Two mitre gears turn the drive of a ball thrower through 90°, and this housing keeps them in mesh. Datum: the point where both axes cross. The motor comes from −x, the flywheel shaft from +y.
- Gears: module 1.25, 20 teeth, 26.7 mm outside. The shaft's gear can only go in from the −y side.
- Motor: 27.47 mm spigot, 3 mm long, face at x = −37.4; M3 screws at (y, z) = (−21.5, ±13) and (15.5, ±15.5).
- Flywheel bearing: 22.225 mm body, 24.6 mm flange, seated at y = 25.05.
- Plastic side plate: its recess floor is at y = 25.05. The recess is 6.35 mm deep and 38.6 mm high, open to the front and closed behind x = −29.4. M3 holes at x ±11, z ±13.5. In the recess floor a counterbore round the shaft, 24.7 mm across and 1.7 mm deep, takes the bearing's flange, which is 1.6 mm thick.
- Plug for the −y side: 27.4 mm body; flange 31 mm across and 1 mm thick; groove for an M3 set screw, 2 to 5.2 mm from its outer face and 25.4 mm across at the bottom.
- Load: 75 N on the bearing; 6,000 rpm.
- Two a year.

Mesh depends on two axes crossing squarely, so one piece of 6061 holds both bores: 27.5 mm for the motor's spigot and 22.21 mm for the bearing. A plastic plate alone would let them drift. The bearing's flange stands proud and can centre the box in the plate.

The body is a frame 38.1 mm high, milled from bar and open above and below, with walls of about 6.4 mm. Behind the plate's recess its side steps back 6.7 mm to clear the plate. The rear wall is 18.4 mm thick, which gives the motor's four M3 threads their depth. Opposite the bearing, a 27.5 mm hole passes the 26.7 mm gear; it has a shallow seat for a plug and a set screw from below. A 22 mm window opens the front.

Without a cover, a finger can reach the gears at 6,000 rpm: the openings above and below measure 38 × 37.4 mm, and the window is wide enough too. So the box has an M3 thread in the top and another in the underside, both at x = 22.2, y = 0, each running through 8 mm of wall into the window. They hold a cover of 1 mm sheet bent round top, front and underside, with two M3 × 6 button head screws.

The cover is a separate piece, asked of the thrower's designer. It is 38.2 mm high inside and reaches from y = −19.5, short of the plug's set screw, to y = 18.3, clear of the plate. Its ends lie on the rear wall at x = −24; its front stands 1 mm off the box, so that bends of 1 mm inside radius clear the sharp edges. It slides on from the −y side. The gears must not run without it.

The outline and inside are cut from the top, all but the step: a cutter from there would round its inner corner, so it is milled from the +y side. Then the sides and the underside are bored and tapped; the cover's upper thread is tapped along with the inside. Two pieces a year don't repay a casting.

The model, in build123d:

```python
"""Bevel box. The apex of the mitre gears is its origin; the motor lies along -x, the flywheel shaft along +y. Its bores locate the motor's spigot and the flywheel's bearing."""

from math import asin, atan2, cos, degrees, hypot, pi, radians, sin
from build123d import *

FRONT = (1, 0, 0)
REAR = (-1, 0, 0)
LEFT = (0, 1, 0)
RIGHT = (0, -1, 0)
UP = (0, 0, 1)


def polar(centre, radius, angle):
    return centre[0] + radius * cos(radians(angle)), centre[1] + radius * sin(radians(angle))


def bearing_of(a, b):
    return degrees(atan2(b[1] - a[1], b[0] - a[0]))


GRID = 12.7
PLATE = 6.35  # a quarter inch: the box's walls at -y and +y, and the side plate under its recess
SEAT_METAL = 22.21
LAUNCHER_Y = 75
MOTOR_Y = -106.4
BOX_HALF, BOX_H, BOX_WALL, BOX_REAR, BOX_BORE = 25.4, 3 * GRID, 6.4, 37.4, 27.5  # bevel box
BOX_WINDOW, BOX_STEP, BOX_SEAM = 22, 6.7, (1, 0.3)
BOX_PLUG_FLANGE = (31, 1)
BOX_PLUG_GROOVE = (2, 5.2, 25.4)
BOX_PLUG_SEAT = BOX_PLUG_FLANGE[0] + 0.2
BOX_SIDE = -MOTOR_Y - LAUNCHER_Y - PLATE
BOX_SCREWS = [(x, z) for x in (-11, 11) for z in (-13.5, 13.5)]
BOX_SET_SCREW_Y = sum(BOX_PLUG_GROOVE[:2]) / 2 - BOX_SIDE  # from below, into the plug's groove
MOTOR_EARS = [(y, z) for y, high in ((-21.5, 13), (15.5, 15.5)) for z in (-high, high)]
BASE = (Align.CENTER, Align.CENTER, Align.MIN)
CUT = Mode.SUBTRACT


def wrap(*circles):
    """The face inside a string laid anticlockwise round circles (x, y, r); it leaves those with r < 0 outside."""
    runs = []
    for (x0, y0, r0), (x1, y1, r1) in zip(circles, circles[1:] + circles[:1]):
        heading = atan2(y1 - y0, x1 - x0) + asin((r0 - r1) / hypot(x1 - x0, y1 - y0))
        runs.append((heading, (x0 + r0 * sin(heading), y0 - r0 * cos(heading)), (x1 + r1 * sin(heading), y1 - r1 * cos(heading))))
    edges = []
    for (x, y, r), (come, _, start), (go, end, far) in zip(circles, runs[-1:] + runs[:-1], runs):
        if r:
            middle = come + ((go - come) % (2 * pi) if r > 0 else -((come - go) % (2 * pi))) / 2
            edges.append(Edge.make_three_point_arc(start, (x + r * sin(middle), y - r * cos(middle)), end))
        edges.append(Edge.make_line(end, far))
    return Face(Wire(edges))


def rounded(*corners):
    """The face of an anticlockwise polygon of corners (x, y) or (x, y, radius)."""
    circles = []
    for before, (x, y, *radius), after in zip(corners[-1:] + corners[:-1], corners, corners[1:] + corners[:1]):
        come, go = bearing_of(before, (x, y)), bearing_of((x, y), after)
        turn = (go - come + 180) % 360 - 180
        r = sum(radius) * (1 if turn > 0 else -1)
        circles.append((*polar((x, y), r / cos(radians(turn / 2)), come + turn / 2 + 90), r))
    return wrap(*circles)


def across(points, y):
    """Points (x, z) of a side view, at y."""
    return [(x, y, z) for x, z in points]


def block(xs, ys, zs, mode=Mode.ADD):
    with Locations((sum(xs) / 2, sum(ys) / 2, sum(zs) / 2)):
        Box(*(abs(b - a) for a, b in (xs, ys, zs)), mode=mode)


def bosses(points, way, d, length, mode=Mode.ADD):
    with Locations(*[Plane(point, z_dir=way) for point in points]):
        Cylinder(d / 2, length, align=BASE, mode=mode)


def holes(points, way, d, depth):
    bosses(points, way, d, depth, CUT)


outer_side, inner_side = -BOX_SIDE, BOX_SIDE - PLATE
with BuildPart() as box:
    with BuildSketch():
        add(rounded((-BOX_REAR, outer_side), (BOX_HALF, outer_side), (BOX_HALF, BOX_SIDE), (-BOX_HALF, BOX_SIDE),
                    (-BOX_HALF, BOX_SIDE - BOX_STEP), (-BOX_REAR, BOX_SIDE - BOX_STEP)))
        RectangleRounded(2 * (BOX_HALF - BOX_WALL), 2 * inner_side, 5.5, mode=CUT)  # round corners
    extrude(amount=BOX_H / 2, both=True)
    holes([(0, outer_side, 0)], LEFT, BOX_BORE, PLATE)
    holes([(0, outer_side, 0)], LEFT, BOX_PLUG_SEAT, BOX_PLUG_FLANGE[1])
    holes([(0, BOX_SIDE, 0)], RIGHT, SEAT_METAL, PLATE)
    block((-BOX_HALF - BOX_SEAM[0], -BOX_HALF), (outer_side, BOX_SIDE), (BOX_H / 2 - BOX_SEAM[1], BOX_H / 2), CUT)
    holes([(BOX_HALF, 0, 0)], REAR, BOX_WINDOW, BOX_WALL)
    holes([(-BOX_REAR, 0, 0)], FRONT, BOX_BORE, BOX_REAR - BOX_HALF + BOX_WALL + 1)
    holes(across(BOX_SCREWS, BOX_SIDE), RIGHT, 3, PLATE)
    holes([(0, BOX_SET_SCREW_Y, -BOX_H / 2)], UP, 3, BOX_H / 2)
    holes([(BOX_HALF - BOX_WALL / 2, 0, -BOX_H / 2)], UP, 3, BOX_H)  # M3 below and above the window, for the cover that keeps fingers off the gears
    holes([(-BOX_REAR, y, z) for y, z in MOTOR_EARS], FRONT, 3, 7)
    holes([(-BOX_REAR, y, z) for y, z in MOTOR_EARS], FRONT, 2.5, 10)

result = box.part
```
